Four motor cables pass through the hollow drive of a robot's forearm. The drive's input spins round them at up to 2,750 rpm and would wear them through. This part keeps them apart. Datum: front face of the hub's web; minus is toward the motor.

- Hub: turns with the cables. Bore Ø24.2 from 0 to −16, three M3 threads on Ø36 in the front face, 5 mm of screw engagement.
- Round the bore, screw heads on Ø57 leave a circle of Ø50 free.
- Spinning input: smallest bore Ø25, in its aluminium pulley, ending at −80.5.
- Cables: two of 6.5 mm, two of 5 mm, drawn through with crimped contacts on their ends.
- Grease mist, no load but the cables' rubbing.
- 400 a year.

Between cables 16 mm across and a spinning bore of 25 mm there is room for one thin tube. I give it Ø23 outside, which leaves 1 mm all round to the input, and a 19 mm bore, so the wall is 2 mm.

Acetal suits it: the cables slide on it, and if the free end ever touches the spinning pulley it rubs quietly and makes no metal chips. It is turned from bar.

The tube reaches back to −87, so it stands 6.5 mm out of the input and the cables never meet its edge. In the hub it thickens to Ø24 over 14 mm, which centres it to 0.1 mm. That play alone would still let the long free end swing 1 mm and touch; what keeps it in line is the flange, Ø46 and 3 mm thick, which the three M3 screws pull flat against the web. It stays inside the ring of screw heads. Both mouths are chamfered for the cables.

The part in CadQuery (millimetres):

```python
"""J4 guide tube."""

import cadquery as cq

CLEAR = {3: 3.4, 4: 4.5, 5: 5.5, 6: 6.6, 8: 9, 10: 11, 12: 14}  # clearance holes

J4_WEB = 14
START, END = -87, 3
BORE = 19
CHAMFER = 0.6

# Half section (r, z): outside upward, then the bore downward
GUIDE_TUBE = [
    (23 / 2 - CHAMFER, START),
    (23 / 2, START + CHAMFER),
    (23 / 2, -J4_WEB),
    (24 / 2, -J4_WEB + 0.5),
    (24 / 2, 0),
    (46 / 2 - CHAMFER, 0),
    (46 / 2, CHAMFER),
    (46 / 2, END - CHAMFER),
    (46 / 2 - CHAMFER, END),
    (BORE / 2 + CHAMFER, END),
    (BORE / 2, END - CHAMFER),
    (BORE / 2, START + CHAMFER),
    (BORE / 2 + CHAMFER, START),
]

result = (
    cq.Workplane("XZ")
    .polyline(GUIDE_TUBE)
    .close()
    .revolve(360, (0, 0, 0), (0, 1, 0))
    .copyWorkplane(cq.Workplane("XY", origin=(0, 0, END)))
    .polarArray(36 / 2, 0, 360, 3)
    .hole(CLEAR[3], END + 1)
)
```
